This part closes the gear case on a robot's sprung left wheel arm. Datum: the arm's pivot axis and the case's open face; x forward, z up, arm level. Three 2 mm gear pins stand up to 2.6 mm proud at (-9.0, 6.3), (-20.8, 11.8) and (-33.2, 1.0). The gears run 0.3 mm inboard of the open face; the one on the second pin has a gate stub up to 0.5 mm high on that side, 3 mm from its axis. The rim's radii are 15.6, 12.6 and 19.2 mm round the pivot, second pin and (-54, 0). Case screws, 2.2 mm, are at (-64.8, -18.0), (-38, 18.8) and (11.1, -4.0). The pivot's outer bearing is 8.2 mm in bore, 4.5 to 7.6 mm outboard. A 12.5 N spring hooks on at (13.5, 36.2) and pulls rearward. The arm swings from 31° to 3° below level, stopped with up to 82 N by a housing slot 28.5 mm above the pivot, from 11.6 mm behind it to 12.2 mm ahead. A drop sensor needs a flat target at (16.1, 40.5), 3.7 mm inboard. Dusty floors; 300,000 a year.

One moulding does five jobs: lid, pin support, journal, spring lever and sensor flag. Glass-filled nylon suits the lever, which takes a knock at every end of travel.

The plate is 1.8 mm thick. The lever is 9 mm wide, so that it meets both ends of the slot, and 3 mm thick, growing to 3.4 mm at its root. There 82 N × 8 mm from the slot's front end and 12.5 N × 16 mm from the spring, which pulls the same way, give about 19 MPa. An 8 mm journal leaves 0.2 mm of play in the bearing.

Glass-filled nylon shrinks unevenly, so only the pin at (-33.2, 1.0) locates the cover, in a round 2.03 mm seat. The other two seats are slots, 0.3 mm longer, that point at it, and the screw holes are 2.6 mm. All seats are 3.2 mm deep, which leaves 0.6 mm beyond the longest pin.

The model, in FreeCAD:

```python
"""Left arm cover.

x and z run from the arm's pivot axis, y from the robot's middle to its left: the case's open face is at y = 139, and outboard is +y."""

import FreeCAD as App
import Part
from FreeCAD import Vector
from math import acos, atan2, cos, degrees, dist, radians, sin, tan

DRAFT = 0.6
VESTIGE = 0.5  # the room that what is left of a gate needs
THIN = 2.0
SMALL_CLEAR = 2.4
SMALL_BOSS = 4.8
SIDES = (1, -1)  # left, right
DECK = 39
ARM = 54
DROP, LIFT = 31, 28  # the arm hangs DROP below level and rises by LIFT
ARM_SPLIT = 139
ARM_OUT = 140.8
ARM_PINS = (127.6, 127.2, 127.2)
TRUNNION_R = 4
HORN_TIP = 9.5
HORN_W = 9
HORN_T = 3
HORN_PAD = 1.6
SHELF = 67.5
FLAG_RISE, FLAG_R, FLAG_Y = 5, 2.4, 135.3  # on the horn, above the spring's eye: the drop switch sees it at full drop
LONG_PIN_L = 14
PIN_SEAT = 2.03
PIN_SPARE = 0.6
LEAD_IN = 0.3
PIN_SLOT, COVER_CLEAR = 0.3, 2.6  # the last pin places a gear cover; the other seats are slots that point at it, and the screws have room
HUB_GATE = 3  # the radius at which a cluster gear is gated on its hub
MOTOR_PINION = (0.5, 12)
WHEEL_TRAIN = ((MOTOR_PINION, (0.5, 32)), ((0.5, 12), (0.5, 40)), ((0.6, 12), (0.6, 43)), ((0.8, 12), (0.8, 40)))  # 106:1


def polar(r, angle, at=(0, 0)):
    return at[0] + r * cos(radians(angle)), at[1] + r * sin(radians(angle))


def bearing(a, b):
    return degrees(atan2(b[1] - a[1], b[0] - a[0]))


def on_y(at, y):
    """The point at (x, z) on level y."""
    return Vector(at[0], y, at[1])


def long_hole(y, at, d, extra, angle):
    """A hole that is longer by extra in the direction of the angle."""
    return hull(y, *[(polar(s * extra / 2, angle, at), d / 2) for s in SIDES])


def hull(y, *circles):
    """Outline round circles (centre, radius) that are listed counter-clockwise, as a wire on level y."""
    pairs = list(zip(circles, circles[1:] + circles[:1]))
    normals = [bearing(a, b) - degrees(acos((ra - rb) / dist(a, b))) for (a, ra), (b, rb) in pairs]
    edges = []
    for k, ((a, ra), (b, rb)) in enumerate(pairs):
        n, turn = normals[k], (normals[(k + 1) % len(pairs)] - normals[k]) % 360
        edges.append(Part.LineSegment(on_y(polar(ra, n, a), y), on_y(polar(rb, n, b), y)).toShape())
        edges.append(Part.Arc(*[on_y(polar(rb, n + turn * t, b), y) for t in (0, 0.5, 1)]).toShape())
    return Part.Wire(edges)


def prism_y(wire, height):
    return Part.Face(wire).extrude(Vector(0, height, 0))


def disc_y(r, at, a, b):
    """A cylinder from y = a to y = b."""
    return Part.makeCylinder(r, abs(b - a), on_y(at, a), Vector(0, b - a, 0))


def drafted_y(r, at, a, b):
    """The same, but it narrows on the way."""
    return Part.makeCone(r, r - abs(b - a) * tan(radians(DRAFT)), abs(b - a), on_y(at, a), Vector(0, b - a, 0))


def pin_seat(d, at, mouth, floor):
    """A seat with a lead-in."""
    lead_in = Part.makeCone(d / 2 + LEAD_IN, d / 2, LEAD_IN, on_y(at, mouth), Vector(0, 1, 0))
    return [disc_y(d / 2, at, mouth, floor), lead_in]


def pin_slot(at, angle, mouth, floor):
    """A gear pin's seat in a cover, long in the direction of the angle."""
    slot = prism_y(long_hole(mouth, at, PIN_SEAT, PIN_SLOT, angle), floor - mouth)
    wide = long_hole(mouth, at, PIN_SEAT + 2 * LEAD_IN, PIN_SLOT, angle)
    narrow = long_hole(mouth + LEAD_IN, at, PIN_SEAT, PIN_SLOT, angle)
    return [slot, Part.makeLoft([wide, narrow], True, True)]


def centres(stage):
    (m, a), (_, b) = stage
    return m * (a + b) / 2


def between(a, ra, b, rb, side):
    """The point ra from a and rb from b, left (1) or right (-1) of the line a to b."""
    return polar(ra, bearing(a, b) + side * degrees(acos((ra ** 2 + dist(a, b) ** 2 - rb ** 2) / (2 * ra * dist(a, b)))), a)


WHEEL_AXES = [(0, 0), polar(centres(WHEEL_TRAIN[0]), 145)]
WHEEL_AXES.append(polar(centres(WHEEL_TRAIN[1]), 155, WHEEL_AXES[1]))
WHEEL_AXES += [between(WHEEL_AXES[2], centres(WHEEL_TRAIN[2]), (-ARM, 0), centres(WHEEL_TRAIN[3]), 1), (-ARM, 0)]
AXLE = WHEEL_AXES[4]
ARM_EARS = [polar(21, 270 - DROP, AXLE), (-38, 18.8), polar(11.8, -20)]
HORN_AT = 90 + LIFT / 2 - DROP  # upright at half travel


def gate_race(at, y):
    """The groove round a pin in which a cluster's gate runs clear; y is the wall's face"""
    return disc_y(HUB_GATE + 0.8, at, y, y + VESTIGE).cut(disc_y(HUB_GATE - 0.7, at, y, y + VESTIGE))


def arm_outline(y):
    return hull(y, (WHEEL_AXES[0], 15.6), (WHEEL_AXES[2], 12.6), (AXLE, 19.2))


def make_left_arm_cover():
    """With the outer journal, the horn for the spring and the flag for the drop switch."""
    knee = polar((SHELF - DECK) / cos(radians(LIFT / 2)), HORN_AT)
    tip = polar(HORN_TIP, 90 - DROP, knee)
    flag = polar(FLAG_RISE, 90 - DROP, tip)
    inner = ARM_OUT - HORN_T
    floor = ARM_PINS[0] + LONG_PIN_L + PIN_SPARE

    horn_parts = [prism_y(hull(inner, (at, HORN_W / 2), (knee, HORN_W / 2)), HORN_T) for at in (polar(10, HORN_AT), tip)]
    horn_parts.append(prism_y(hull(inner, (tip, HORN_W / 2 - 0.1), (flag, FLAG_R + 0.3)), HORN_T))
    horn = horn_parts[0].multiFuse(horn_parts[1:]).removeSplitter()
    horn = horn.cut(disc_y(23.5, (0, 0), inner, ARM_SPLIT))
    root = prism_y(hull(ARM_SPLIT, (polar(6, HORN_AT), 9.5), (polar(21, HORN_AT), HORN_W / 2 - 0.1)), ARM_OUT + HORN_PAD - ARM_SPLIT)

    cover = prism_y(arm_outline(ARM_SPLIT), ARM_OUT - ARM_SPLIT)
    cover = cover.multiFuse([
        disc_y(SMALL_BOSS / 2 + 0.3, ARM_EARS[0], ARM_SPLIT, ARM_OUT),
        horn,
        root,
        disc_y(5.5, (0, 0), ARM_OUT, 143.2),
        disc_y(TRUNNION_R, (0, 0), 143.2, 146.2),
        *[disc_y(2.6, at, ARM_OUT, floor + 0.7) for at in WHEEL_AXES[1:4]],
        disc_y(FLAG_R, flag, inner, FLAG_Y),
    ]).removeSplitter()

    holes = [drafted_y(FLAG_R / 2, flag, ARM_OUT, FLAG_Y + THIN), drafted_y(2.4, (0, 0), 146.2, ARM_OUT)]
    holes += [disc_y(COVER_CLEAR / 2, at, 130, 150) for at in ARM_EARS]
    holes.append(disc_y(SMALL_CLEAR / 2, tip, 130, 150))
    holes += pin_seat(PIN_SEAT, WHEEL_AXES[3], ARM_SPLIT, floor)
    for at in WHEEL_AXES[1:3]:
        holes += pin_slot(at, bearing(at, WHEEL_AXES[3]), ARM_SPLIT, floor)
    holes.append(gate_race(WHEEL_AXES[2], ARM_SPLIT))
    for hole in holes:
        cover = cover.cut(hole)
    return cover.removeSplitter()


result = make_left_arm_cover()
Part.show(result)
```
